Inside the foot of a robot's camera mast, something must hold two M5 nuts where no hand can reach, and keep two leads off the tube's sharp end. The mast is a tube of 25 mm outside and 22.6 mm inside diameter, and it is lowered foot first through a 25.4 mm socket with this part already in it. Measured up from the foot, clamp bolts come through the rear wall at 125 and 150 mm, and end 5 mm from the tube's axis; the nuts are 8 mm across flats and 4.7 mm high, and must bear on the tube. The leads turn to the rear below the foot; they are 4 and 3 mm thick, with plugs that don't pass a narrow bore, and a cable tie above this part must stop them being pulled down. One is needed a year.

The nuts sit 125 and 150 mm up, so the part is a long plug, printed upright in PETG. Its 22.3 mm body slides into the tube. A flange 2 mm thick stops it at the foot and is 25 mm across, no wider than the tube, so it still passes the socket. But the body is 0.3 mm loose, and if it were plain, it could slide out of the foot before the bolts are in. So a rib stands on each side of it, 2 mm wide and 50 mm long between tapered ends. The two are 23.1 mm across, 0.5 mm more than the tube's bore, and the slotted wall, only 1.6 mm thick there, springs inward as the part is pushed in by hand with the nuts behind the tube's holes. Reckoned as a slotted ring 50 mm long, of 2000 MPa, the wall presses each rib on the tube with about 10 N. At a friction of 0.2 the two hold 4 N, and the part with its nuts weighs no more than 0.35 N. A harder pull on the leads would still push it out through their tie, so they are left slack until the bolts are in.

Two hexagonal pockets, 8.3 mm across, open to the rear. They only keep the nuts from turning: each nut is drawn against the tube's inside, so the clamping force stays in steel.

A 9 mm bore carries the leads and is too small for a cable tie drawn round them. Its wall lies 4.5 mm from the axis, so the bolts end 0.5 mm short of it; longer bolts would press on the leads. A 5 mm slot along the whole front lets them be laid in with their plugs on. It bares the tube's end there, but the leads lean the other way, on the flange's rear. Below the nuts the body is hollowed to a 1.6 mm wall, which saves plastic, and a 45° cone closes the hollow without support. The body ends 158 mm up, past the upper nut.

The part in build123d (millimetres):

```python
"""Mast bush. Keeps the leads off the steel, and holds the two nuts inside the tube."""

import math
from build123d import *

CLEAR = {2.2: 2.4, 2.5: 2.9, 2.9: 3.2, 3: 3.4, 4: 4.5, 5: 5.5, 6: 6.6, 8: 8.4}  # clearance holes
MAST_D = 25
MAST_WALL = 1.2
MAST_TOP = 697
SOCKET_Z = 376
SOCKET_SCREWS = (11, 36)
MAST_L = 435
MAST_FOOT, MAST_BORE = MAST_TOP - MAST_L, MAST_D - 2 * MAST_WALL
SPIGOT_FIT = 22.3
SPIGOT_SLOT = 5
BUSH_T, BUSH_L, BUSH_WALL, BUSH_BORE, NUT_PLAY = 2, 158, 1.6, 9, 0.3
BUSH_RIB_D, BUSH_RIB_W, BUSH_RIB_ZS, BUSH_RIB_TAPER = 23.1, 2, (20, 80), 5  # wider than the tube's bore; the thin slotted wall gives way


def rod(d, start, end, mode=Mode.ADD):
    """A cylinder from one point to another."""
    start, end = Vector(start), Vector(end)
    with Locations(Plane((start + end) / 2, z_dir=end - start)):
        Cylinder(d / 2, (end - start).length, mode=mode)


def bore(d, start, end):
    rod(d, start, end, Mode.SUBTRACT)


def turned(outline):
    """The half section of a round piece, from (diameter, z) points."""
    with BuildSketch(Plane.XZ) as section:
        with BuildLine():
            Polyline(*[(d / 2, z) for d, z in outline], close=True)
        make_face()
    return section.sketch


def cable_way(d, low, high, slot_angle):
    """The bore of a spigot in the mast, and a slot through which the leads are laid in, since their plugs don't pass the bore."""
    with BuildPart() as way:
        revolve(turned([(0, low), (d + 2, low), (d, low + 1), (d, high - 1), (d + 2, high), (0, high)]))
        with BuildSketch(Plane.XY.offset(low)):
            Rectangle(MAST_D, SPIGOT_SLOT, rotation=slot_angle, align=(Align.MIN, Align.CENTER))
        extrude(amount=high - low)
    return way.part


def mast_nut_face():
    """How far from the axis a nut's face lies when it bears on the inside of the tube."""
    return math.sqrt(MAST_BORE ** 2 - HEX[5][0] ** 2) / 2


HEX = {2.5: (5, 0, 2, 0), 4: (7, 2.8, 3.2, 5), 5: (8, 3.5, 4.7, 6.2), 6: (10, 4, 5.2, 7), 8: (13, 5.3, 6.8, 9.2)}  # across flats; height of head, nut, lock nut

across, _, high, _ = HEX[5]
thick, wide = SOCKET_Z - MAST_FOOT, SPIGOT_FIT - 2 * BUSH_WALL
with BuildPart() as ribs:  # one on each side; they hold the bush in the tube until the bolts are in
    low, top = BUSH_RIB_ZS
    revolve(turned([(0, low), (SPIGOT_FIT - 1, low), (BUSH_RIB_D, low + BUSH_RIB_TAPER), (BUSH_RIB_D, top - BUSH_RIB_TAPER), (SPIGOT_FIT - 1, top), (0, top)]))
    Box(MAST_D, BUSH_RIB_W, 2 * BUSH_L, mode=Mode.INTERSECT)
with BuildPart() as bush:
    rod(MAST_D, (0, 0, 0), (0, 0, -BUSH_T))
    rod(SPIGOT_FIT, (0, 0, 0), (0, 0, BUSH_L))
    chamfer(bush.edges().group_by(Axis.Z)[-1], 1)
    add(ribs.part)
    add(cable_way(BUSH_BORE, -BUSH_T, BUSH_L, -90), mode=Mode.SUBTRACT)
    revolve(turned([(0, -BUSH_T), (wide + BUSH_T, -BUSH_T), (wide, -BUSH_T / 2), (wide, thick - wide / 2), (0, thick)]), mode=Mode.SUBTRACT)
    with BuildSketch(Plane.XZ.offset(high - mast_nut_face())):
        with Locations(*[(0, thick + z) for z in SOCKET_SCREWS]):
            RegularPolygon((across + NUT_PLAY) / 2, 6, major_radius=False, rotation=30)
    extrude(amount=-MAST_D / 2, mode=Mode.SUBTRACT)
    for z in SOCKET_SCREWS:
        bore(CLEAR[5], (0, 0, thick + z), (0, MAST_D / 2, thick + z))

result = bush.part
```
